- Three of these carry a rotary stage's housing on its carriage plate and set its level. Each must move 0.9 mm either way and then be locked.
- Datum: the lower face of the housing's aluminium ear, which is 7.5 mm above the plate at mid-travel. The ear has an M10 x 0.75 thread, 6 mm long. A washer closes the thread's upper end.
- On the plate lies a spherical washer, 12 mm across, that swivels as the stage tilts. Its dome has a 9 mm radius, centred 6.1 mm below the plate's face.
- An M6 bolt passes down through ear, adjuster and washer into the plate, and pulls with 4.2 kN.
- It is turned by a spanner from the side.
- Clean room. 180 a year.

A fine thread that is turned under load in aluminium should not gall, so the adjuster is free-cutting brass, turned from bar with a milled hexagon.

One turn moves it 0.75 mm. The hexagon is 11 mm across flats and 5 mm high, and at mid-travel stands 1.1 mm from the ear. The threaded end is 6 mm long and stops 1.1 mm short of the washer above. Both gaps close as it is screwed in, so 0.9 mm that way leaves 0.2 mm to spare. Screwed out by 0.9 mm, it still has 4 mm of thread in the ear, end chamfer included.

A relief 1.5 mm wide and 9 mm in diameter lets the thread run out next to the hexagon. This is the weakest section: with the 6.6 mm bore it has 29 mm², and the bolt's 4.2 kN presses it with 142 MPa, below the yield of drawn brass bar.

The end face has a spherical seat of 9 mm radius, which matches the washer. The bore leaves 0.3 mm round the bolt for the tilt.

CAD program (build123d, mm):

```python
"""Adjuster, upside down: z points down to the plate, from the hexagon's face toward the ear.
At mid-travel that face is 1.1 mm below the ear's lower face."""

from build123d import *

LEAD_IN = 0.5
CLEAR = {3: 3.4, 4: 4.5, 5: 5.5, 6: 6.6}  # ISO 273, medium
ADJUSTER_AF = 11
ADJUSTER_H = 5
ADJUSTER_D = 10
ADJUSTER_L = 6
ADJUSTER_BORE = CLEAR[6]
RELIEF_D = 9
RELIEF_W = 1.5
WASHER_PROUD = 1.4
SPHERE_R = 9
SPHERE_AT = 6.1
DOWN = (Align.CENTER, Align.CENTER, Align.MAX)


def stepped(z, *steps, lead=LEAD_IN, bore=False):
    """Radius and height along turned steps (diameter, top) that rise from z, outer corners chamfered."""
    side = -1 if bore else 1
    points = []
    for k, (d, top) in enumerate(steps):
        r, edge = d / 2, d / 2 - side * lead
        free_under = k == 0 or side * (d - steps[k - 1][0]) > 2 * lead
        free_over = k == len(steps) - 1 or side * (d - steps[k + 1][0]) > 2 * lead
        points += [(edge, z), (r, z + lead)] if free_under else [(r, z)]
        points += [(r, top - lead), (edge, top)] if free_over else [(r, top)]
        z = top
    return points


ADJUSTER_HEAD = stepped(0, (ADJUSTER_AF + 1.8, ADJUSTER_H), lead=1)


def section(outside, bore):
    with BuildSketch(Plane.XZ) as half:
        Polygon(*outside, *bore[::-1], align=None)
    return half.sketch


with BuildPart() as adjuster:
    with BuildSketch():
        RegularPolygon(ADJUSTER_AF / 2, 6, major_radius=False)
    extrude(amount=ADJUSTER_H)
    revolve(section(ADJUSTER_HEAD, [(0, 0), (0, ADJUSTER_H)]), Axis.Z, mode=Mode.INTERSECT)
    Cylinder(ADJUSTER_D / 2, ADJUSTER_L, align=DOWN)
    chamfer(adjuster.edges().sort_by(Axis.Z)[0], LEAD_IN)
    with BuildSketch():
        Circle(ADJUSTER_D / 2)
        Circle(RELIEF_D / 2, mode=Mode.SUBTRACT)
    extrude(amount=-RELIEF_W, mode=Mode.SUBTRACT)
    Hole(ADJUSTER_BORE / 2)
    with Locations((0, 0, ADJUSTER_H + WASHER_PROUD + SPHERE_AT)):
        Sphere(SPHERE_R, mode=Mode.SUBTRACT)

result = adjuster.part
```
